A small camera drone has two white lamps behind a window in its nose. This part closes the window and lets the light out. 100,000 a year.

Datum: the middle plane, the joint between the body's shells (height 0), and the front face of two posts inside the nose (depth 0, forward positive).

- Window: 34.2 mm wide, top edge at height 7.1. Its lower edge is at height 0 for the middle 8 mm, then rises straight to 3.0 at each side.
- The body's skin around it is at depth 0 at the bottom middle, about 4 at the top middle and about 2.6 at the sides.
- Posts: 17 to 19.4 mm from the middle, up to height 5. The shell's inner face slants: it is 1.4 mm ahead of them beside the window, and about 2 mm from 18 mm outward.
- Lamp board: front face 4.4 mm behind the datum.
- It drops in from above before the upper shell closes, and must stay in when the nose hits a wall.

The lamps must shine through and the nose takes the knocks, so this is clear polycarbonate, injection moulded.

The pane is 34 mm wide and 7 mm high, with its lower edge cut to the window's rising line. Its face is faceted to run roughly from the skin at the bottom out to the skin at the top: in the middle it stands 0.4 mm proud of the skin at the bottom and lies 0.6 mm behind it at the top. The back repeats the front 1.2 mm behind it along the line of sight, so the mould opens in that direction with no side core.

An ear on each side holds the pane. The ears make it 38.8 mm across, too wide to leave through the 34.2 mm window. They are 1.1 mm thick and lie between the shell's wall and the posts, 0.15 mm ahead of the posts. They sit at heights 3.5 to 6.5, so the posts back their lower half. The mould's gate goes on an ear, where the shell hides its mark.

The part in FreeCAD (millimetres):

```python
"""Nose lens. The nose points to -y and z runs up. The brief's height 0 is z = 36.5, its depth 0 is y = -64.45, and the middle plane is x = 0."""

import FreeCAD as App
import Part
from FreeCAD import Vector

SEAM = 36.5  # joint between the body's shells
SHOULDER = [(11.6, -64.4), (18, -67.7), (21.3, -67.3), (26.3, -66.3), (42.6, -63), (49.6, -51.6, 2.5), (20, -20.6)]
LENS_HALF, LENS_FLAT, LENS_CHEEK, LENS_TOP = 17, 4, 39.5, 43.6
LENS_ROWS = [(SEAM - 1, (-64.3, -64.3, -67.1)), (LENS_TOP, (-68, -67.2, -66.9))]  # z; y at x = 0, 11.6 and the end
EAR_X, EAR_Y, EAR_Z = 19.4, (-65.7, -64.6), (40, 43)


def both_sides(half):
    return [*half, *[(-x, z) for x, z in reversed(half)]]


def outline(points, level):
    corners = [Vector(x, y, level) for x, y in points]
    return Part.makePolygon(corners + corners[:1])


def stack(levels):
    """Straight faces from outline to outline."""
    return Part.makeLoft([outline(points, level) for level, points in levels], True, True)


def prism(points, start, end):
    return Part.Face(outline(points, start)).extrude(Vector(0, 0, end - start))


def mirrored(shapes):
    return [*shapes, *[s.mirror(Vector(0, 0, 0), Vector(1, 0, 0)) for s in shapes]]


def lens_plate(front, back):
    """The faceted pane, between two distances behind its face."""
    rows = []
    for z, ys in LENS_ROWS:
        face = [(-LENS_HALF - 1, ys[2]), (-SHOULDER[0][0], ys[1]), (0, ys[0] - 0.01), (SHOULDER[0][0], ys[1]), (LENS_HALF + 1, ys[2])]
        rows.append((z, [(x, y + front) for x, y in face] + [(x, y + back) for x, y in reversed(face)]))
    return stack(rows)


def lens_edge():
    return both_sides([(LENS_FLAT, SEAM + 0.03), (LENS_HALF, LENS_CHEEK + 0.03), (LENS_HALF, LENS_TOP - 0.05)])


edge = [Vector(x, -60, z) for x, z in lens_edge()]
trim = Part.Face(Part.makePolygon(edge + edge[:1])).extrude(Vector(0, -10, 0))
lens = lens_plate(0, 1.2).common(trim)

ear = [(LENS_HALF - 1.4, -66.5), (LENS_HALF, -66.5), (LENS_HALF, EAR_Y[0]), (EAR_X, EAR_Y[0]), (EAR_X, EAR_Y[1]), (LENS_HALF - 1.4, EAR_Y[1])]
lens = lens.multiFuse(mirrored([prism(ear, *EAR_Z)])).removeSplitter()

result = lens
Part.show(result)
```
